- Carries an aircraft's flight control board on soft dampers, so that rotor vibration doesn't upset its gyro.
- Datum: the board's centre. The board is 56 × 52 mm, weighs about 18 g, and has M3 screws at (±23, ±21) mm. A nylon washer 0.5 mm thick at each screw, between board and carrier, keeps the board's underside off the metal.
- Four hollow silicone balls at (±20, ±30.5) mm, each 1 N/mm. Their 5 mm necks snap into a hole in material 2 mm thick.
- Rotors excite at 115 Hz in a loaded hover. The board should swing at no more than about 40 Hz.
- The balls are thin and tear on sharp edges.
- Inside a closed housing.
- Quantity: 120 a year.

The board alone is too light for its dampers: 18 g on 4 N/mm swings at 75 Hz, too near the rotors. The carrier therefore has to be ballast as well as bracket. In 2 mm stainless it weighs about 50 g, and 68 g on 4 N/mm swings at 39 Hz, a third of the rotors' 115 Hz. The same plate in aluminium would weigh 17 g and leave it at about 54 Hz.

The 2 mm thickness also suits the balls' necks. The plate follows the board's 56 × 52 mm, and two 10 mm wide strips reach out to the dampers, 4.5 mm past the board's long edges at the holes' centres. The board's four M3 threads are tapped straight into the steel.

It is laser cut, then tumbled so that no edge cuts a ball.

The part in CadQuery (millimetres):

```python
"""Flight carrier. Ballast for the gyro"""

import cadquery as cq


def corners(a, b, x=0, y=0):
    return [(x + a, y + b), (x - a, y + b), (x - a, y - b), (x + a, y - b)]


FLIGHT_BOARD = (56, 52)
FLIGHT_HOLES = corners(23, 21)
DAMPER_NECK = 5
DAMPER_HOLES = corners(20, 30.5)
CARRIER_T = 2

(length, width), (x, y), ear = FLIGHT_BOARD, DAMPER_HOLES[0], 5

ears = (
    cq.Workplane("XY")
    .pushPoints([(x, 0), (-x, 0)])
    .slot2D(2 * (y + ear), 2 * ear, 90)
    .extrude(CARRIER_T)
)

result = (
    cq.Workplane("XY")
    .box(length, width, CARRIER_T, centered=(True, True, False))
    .edges("|Z")
    .fillet(2)
    .union(ears)
    .faces(">Z")
    .workplane(origin=(0, 0, CARRIER_T))
    .pushPoints(DAMPER_HOLES)
    .hole(DAMPER_NECK)
    .pushPoints(FLIGHT_HOLES)
    .hole(3)
)
```
